A camera stands on an arch that tilts over a dome. The arch is two layers bonded together, and this is the outer one, 1,000 a year, used outdoors. The datum is the middle of the tilt axis.

The inner layer's outer surface lies 58.9 mm out at the axis, leans in 0.8 degrees upward, and turns through a 28.9 mm radius into a top at 65.4 mm. Four 3 mm pegs, 2 mm high, stand on it at x ±26, y ±18.5. At each end, three M3 x 10 countersunk screws on a 9.5 mm radius reach a hub whose face is at 55.5 mm. A cap covers them, and a trim ring 31.66 mm across presses in round it.

The camera plate rests at 71 mm. Its dovetail is 37.4 mm wide, 27.8 mm long at the top, and widens at 30 degrees down to 65.3 mm. A 4 x 30 mm rubber cord bears on its front flank with 80 N. A cam pivots 27 mm behind the middle and sweeps a 12 mm radius. A 26 N push may act at 115 mm.

The shape is a curved arch with hub bosses and an undercut seat, which suits moulding. Glass-filled nylon gives it stiffness.

Each leg is two bars, 17 mm wide and 20 mm apart, that loop round the hub. They are 4.4 mm thick, which moulds without the sinks of a thicker bar. A sideways push can bend a leg with at most about 1.5 N m. Even if this layer carried that alone, the stress is about 15 MPa.

The dovetail's pocket goes right through to the bonded face. The mould can therefore form the undercut front flank and the cord's groove from below. The cam's recess is 25 mm across.

At the hubs, a 2.7 mm floor takes the countersunk heads, inside a well for the trim ring. The screws clamp both layers, so the bond is not alone there. One peg hole fits at 3.1 mm, the second is a slot, and two are 3.7 mm wide. The layers are thus located without fighting each other.

The model, in build123d:

```python
"""Yoke. The outer of the two mouldings that are bonded into the yoke. The seam runs along the middle of the bars' edges."""

import math
from functools import cache
from build123d import *

DRAFT, LEAST_DRAFT = 1, 0.6
SHUT_OFF = 3.5  # edges lean so much where the halves of a mould pass each other
YOKE_X, YOKE_T, YOKE_W, YOKE_SLOT = 54.5, 8.8, 54, 20
YOKE_UNDER, YOKE_CORNER, YOKE_EDGE, YOKE_LEAN = 61, 24.5, 3, 0.8
YOKE_SEAM_Z = YOKE_UNDER + YOKE_T / 2
YOKE_PEGS, YOKE_PEG_D, YOKE_PEG_H = [(26, 18.5), (-26, 18.5), (26, -18.5), (-26, -18.5)], 3, 2
PEG_FIT, PEG_ROOM = 0.1, 0.7  # the first peg locates, the second lies in a slot, and the others are free and key the glue
SEAT_R, SEAT_UNDER, SEAT_Z = 31, 60, 71
HUB_BOSS_R, HUB_BOSS_X = 17, 64.2
RING_R = 15.7
CAP_FLOOR_X = 61.6
WEDGE_W, WEDGE_Y, WEDGE_Z, WEDGE_SLOPE = 37.4, 13.9, 65.3, 30
POCKET_Z, POCKET_LIP, POCKET_BACK, POCKET_PLAY = 65, 15.2, 19.6, 0.45
CORD_D, CORD_L, CORD_SQUEEZE = 4, 30, 0.7  # rubber under the front lip: it presses with some 80 N, and takes up 0.4 either way
PIVOT_Y = 27
PIVOT_D = 5
LEVER_FLOOR = 63.7
LEVER_Z = 64.5
LEVER_TURN = 105
CAM_THROW, CAM_OVER, CAM_NOSE_Z = 4.2, 8, 69  # shut, the cam stands so many degrees past dead centre, and the plate's thrust holds its pin on the stop
CAM_AT = (-CAM_THROW * math.sin(math.radians(CAM_OVER)), -CAM_THROW * math.cos(math.radians(CAM_OVER)))
CAM_R = PIVOT_Y + CAM_AT[1] - WEDGE_Y - (SEAT_Z - CAM_NOSE_Z) * math.tan(math.radians(WEDGE_SLOPE))
LEVER_PIN_D, LEVER_PIN_R, LEVER_PIN_ANGLE, LEVER_PIN_PLAY = 3, 6.8, 270 - CAM_OVER, 0.15
HUB_D = 26
HUB_FACE_X = 55.5
HUB_SCREW_R = 9.5
TOP, SIDE, FRONT = Plane.XY, Plane.YZ, Plane.XZ  # sketches in (x, y), (y, z) and (x, z)
CUT, COMMON = Mode.SUBTRACT, Mode.INTERSECT
UP = (Align.CENTER, Align.CENTER, Align.MIN)
FAR = 150


def sin(degrees):
    return math.sin(math.radians(degrees))


def cos(degrees):
    return math.cos(math.radians(degrees))


def tan(degrees):
    return math.tan(math.radians(degrees))


def polar(r, angle):
    return r * cos(angle), r * sin(angle)


def pad(sketch, plane, start, end, mode=Mode.ADD, draft=0):
    """Extrudes a sketch from start to end, given in z on TOP, in x on SIDE and in y on FRONT. With draft it narrows on the way."""
    if plane is FRONT:
        start, end = -start, -end
    way = plane.z_dir * math.copysign(1, end - start)
    faces = [f if f.normal_at().dot(way) > 0 else -f for f in (plane.offset(start) * sketch).faces()]
    return extrude(faces, amount=abs(end - start), dir=way, taper=draft, mode=mode)


def discs(d, *spots):
    with BuildSketch() as s:
        with Locations(*(spots or [(0, 0)])):
            Circle(d / 2)
    return s.sketch


def rect(u0, u1, v0, v1, corner=0):
    with BuildSketch() as s:
        with Locations(((u0 + u1) / 2, (v0 + v1) / 2)):
            Rectangle(abs(u1 - u0), abs(v1 - v0))
        if corner:
            fillet(s.vertices(), corner)
    return s.sketch


def oblong(u, width, v0, v1):
    """Upright, with round ends at v0 and v1."""
    with BuildSketch() as s:
        with Locations((u, (v0 + v1) / 2)):
            SlotOverall(v1 - v0, width, rotation=90)
    return s.sketch


def outline(*corners):
    """A polygon through (u, v), or (u, v, radius) for a round corner."""
    points = [c[:2] for c in corners]
    if sum(a[0] * b[1] - a[1] * b[0] for a, b in zip(points, points[1:] + points[:1])) < 0:
        points.reverse()
    with BuildSketch() as s:
        Polygon(*points, align=None)
        for u, v, radius in (c for c in corners if len(c) > 2):
            fillet(s.vertices().sort_by_distance((u, v, 0))[0], radius)
    return s.sketch


def turned(*corners, mode=Mode.ADD):
    """Revolves an outline of (radius, z) about z."""
    return revolve(FRONT * outline(*corners), Axis.Z, mode=mode)


def posts(plane, spots, d, start, end, mode=Mode.ADD, draft=0):
    """Round bosses or holes, d across at their start."""
    way = plane.z_dir * math.copysign(1, end - start) * (-1 if plane is FRONT else 1)
    depth = abs(end - start)
    for u, v in spots:
        with Locations(Plane(plane.from_local_coords((u, v, -start if plane is FRONT else start)), z_dir=way)):
            if draft:
                Cone(d / 2, d / 2 - depth * tan(draft), depth, align=UP, mode=mode)
            else:
                Cylinder(d / 2, depth, align=UP, mode=mode)


def countersinks(plane, spots, size, start, end):
    """Holes for countersunk screws whose heads lie flush with the face at start."""
    bore, head = CLEAR[size], 2.24 * size + 0.1
    posts(plane, spots, bore, start, end, CUT)
    posts(plane, spots, head, start, start + math.copysign((head - bore) / 2, end - start), CUT, draft=45)


CLEAR = {2: 2.4, 2.5: 2.9, 3: 3.4, 4: 4.5}


def arch_corners(grow):
    """Foot and shoulder of the yoke's right leg in (x, z), so far out from its inner face."""
    x, z = YOKE_X + grow / cos(YOKE_LEAN), YOKE_UNDER + grow
    return (x + YOKE_W * tan(YOKE_LEAN), -YOKE_W), (x - z * tan(YOKE_LEAN), z)


def arch(grow):
    foot, (x, z) = arch_corners(grow)
    return outline((-foot[0], foot[1]), foot, (x, z, YOKE_CORNER + grow), (-x, z, YOKE_CORNER + grow))


@cache
def yoke_body():
    """Two bars that loop round each hub and meet in the round seat."""
    start = Plane((YOKE_X, 0, 0), x_dir=(cos(YOKE_LEAN), 0, sin(YOKE_LEAN)), z_dir=(-sin(YOKE_LEAN), 0, cos(YOKE_LEAN)))
    section = start * outline((0, YOKE_SLOT / 2), (YOKE_T, YOKE_SLOT / 2 + YOKE_T * tan(DRAFT), YOKE_EDGE / 2), (YOKE_T, YOKE_W / 2, YOKE_EDGE), (0, YOKE_W / 2, YOKE_EDGE))
    x, z = arch_corners(0)[1]
    with BuildPart() as boss:
        posts(SIDE, [(0, 0)], 2 * HUB_BOSS_R + 0.4, YOKE_X - 1, HUB_BOSS_X, draft=DRAFT)
        pad(arch(0), FRONT, -FAR, FAR, CUT)
    with BuildPart() as p:
        with BuildLine(FRONT) as path:
            FilletPolyline((YOKE_X, 0), (x, z), (-x, z), (-YOKE_X, 0), radius=YOKE_CORNER)
        sweep(section, path.line)
        mirror(about=FRONT)
        loop = revolve(section, Axis(start.origin, -start.x_dir), 180, mode=Mode.PRIVATE)
        add([loop, loop.mirror(SIDE)])
        turned((0, SEAT_UNDER), (SEAT_R - 0.1, SEAT_UNDER, 4), (SEAT_R, YOKE_SEAM_Z), (SEAT_R - 0.1, SEAT_Z), (0, SEAT_Z))
        add([boss.part, boss.part.mirror(SIDE)])
    return p.part


HUB_SCREWS = [polar(HUB_SCREW_R, a) for a in (90, 210, 330)]


def slots(spots, d, play):
    """Along x."""
    with BuildSketch() as s:
        with Locations(*spots):
            SlotCenterToCenter(play, d)
    return s.sketch


PIVOT_BOSS_Z = LEVER_FLOOR - 5.5


def wedge_y(z):
    """Half the length of the plate's dovetail at a height."""
    return WEDGE_Y + (SEAT_Z - z) * tan(WEDGE_SLOPE)


def off_flank(by):
    """In (y, z): so far off the dovetail's front flank, at the place where the cord bears."""
    z = WEDGE_Z + 1.9
    return -wedge_y(z) - by * cos(WEDGE_SLOPE), z + by * sin(WEDGE_SLOPE)


CORD_GROOVE_R = CORD_D / 2 + 0.3


def pocket_outline(grow=0):
    """The dovetail's seat in (y, z), or with its front so far out."""
    lip_z, front = SEAT_Z - (POCKET_LIP - POCKET_PLAY - WEDGE_Y) / tan(WEDGE_SLOPE), wedge_y(WEDGE_Z + 0.5) + POCKET_PLAY
    back = POCKET_BACK + (SEAT_Z - POCKET_Z) * tan(SHUT_OFF)
    return outline((-POCKET_LIP - grow, SEAT_Z), (-POCKET_LIP - grow, lip_z + grow), (-front - grow, WEDGE_Z + 0.5 + grow), (-front - grow, POCKET_Z), (back, POCKET_Z), (POCKET_BACK, SEAT_Z))


def cord_groove(grow=0):
    """In (y, z); it opens toward the liner."""
    y, z = off_flank(CORD_D - CORD_SQUEEZE - CORD_GROOVE_R)
    return oblong(y, 2 * (CORD_GROOVE_R + grow), 0, z + CORD_GROOVE_R + grow) & rect(-FAR, FAR, YOKE_SEAM_Z, FAR)


def wedge_pocket():
    with BuildPart() as p:
        pad(pocket_outline(), SIDE, -WEDGE_W, WEDGE_W)
        pad(rect(-WEDGE_W / 2 - 0.25, WEDGE_W / 2 + 0.25, -SEAT_R, SEAT_R), TOP, POCKET_Z, SEAT_Z, COMMON, draft=DRAFT)
        pad(cord_groove(), SIDE, -CORD_L / 2 - 0.5, CORD_L / 2 + 0.5)
    return p.part


def pin_track(grow=0):
    """The lever's pin runs here, and stops at both ends."""
    short = math.degrees(LEVER_PIN_PLAY / LEVER_PIN_R)
    with BuildSketch() as s:
        with BuildLine():
            track = CenterArc((0, PIVOT_Y), LEVER_PIN_R, LEVER_PIN_ANGLE + short, LEVER_TURN - 2 * short)
        SlotArc(track, LEVER_PIN_D + 2 * (LEVER_PIN_PLAY + grow))
    return s.sketch


def hub_seats(grow=0):
    """By these the yoke slides down on its hubs."""
    top, foot = (HUB_FACE_X + grow + (HUB_SCREW_R - z) * tan(LEAST_DRAFT) for z in (YOKE_W, -YOKE_W))
    with BuildPart() as p:
        pad(outline((top, YOKE_W), (-top, YOKE_W), (-foot, -YOKE_W), (foot, -YOKE_W)), FRONT, -FAR, FAR)
        pad(oblong(0, HUB_D + 0.2 + 2 * grow, -FAR, HUB_D / 2 + grow), SIDE, -FAR, FAR, COMMON)
    return p.part


@cache
def whole_yoke():
    """Both layers as one. The lever's pivot boss, its pin's track and the hubs' seats lie in the inner layer, the liner, which is cut away at the end."""
    with BuildPart() as p:
        add(yoke_body())
        posts(TOP, [(0, PIVOT_Y)], 11, LEVER_FLOOR, PIVOT_BOSS_Z, draft=DRAFT)
        add(wedge_pocket(), mode=CUT)
        with BuildSketch(TOP.offset(SEAT_Z)):  # shallow pockets beside the dovetail
            Circle(SEAT_R - 2.5)
            add(rect(-WEDGE_W / 2 - 3.3, WEDGE_W / 2 + 3.3, -POCKET_LIP - 7, FAR), mode=CUT)
            add(rect(-FAR, FAR, -POCKET_LIP - 7, -POCKET_LIP - 2), mode=CUT)
            add(rect(-FAR, FAR, WEDGE_Y, FAR), mode=CUT)
        extrude(amount=-3, mode=CUT)
        posts(TOP, [(0, PIVOT_Y)], 2 * (CAM_R + CAM_THROW) + 1, LEVER_FLOOR, SEAT_Z, CUT, draft=-DRAFT)
        pad(pin_track(), TOP, LEVER_FLOOR, TRACK_FLOOR, CUT)
        posts(TOP, [(0, PIVOT_Y)], PIVOT_D, LEVER_FLOOR, PIVOT_BOSS_Z, CUT, draft=-LEAST_DRAFT)
        add(hub_seats(), mode=CUT)
        for side in (1, -1):
            posts(SIDE, [(0, 0)], 2 * RING_R, side * CAP_FLOOR_X, side * FAR, CUT)
            countersinks(SIDE, HUB_SCREWS, 3, side * CAP_FLOOR_X, side * YOKE_X)
    return p.part


LEVER_PIN_OUT = 2.3
TRACK_FLOOR = LEVER_Z - LEVER_PIN_OUT - 0.3

with BuildPart() as p:
    add(whole_yoke())
    pad(arch(YOKE_T / 2), FRONT, -FAR, FAR, CUT)
    sockets = discs(YOKE_PEG_D + PEG_FIT, YOKE_PEGS[0]) + slots(YOKE_PEGS[1:2], YOKE_PEG_D + PEG_FIT, PEG_ROOM) + discs(YOKE_PEG_D + PEG_ROOM, *YOKE_PEGS[2:])
    pad(sockets, TOP, YOKE_SEAM_Z, YOKE_SEAM_Z + YOKE_PEG_H + 0.2, CUT)

result = p.part
```
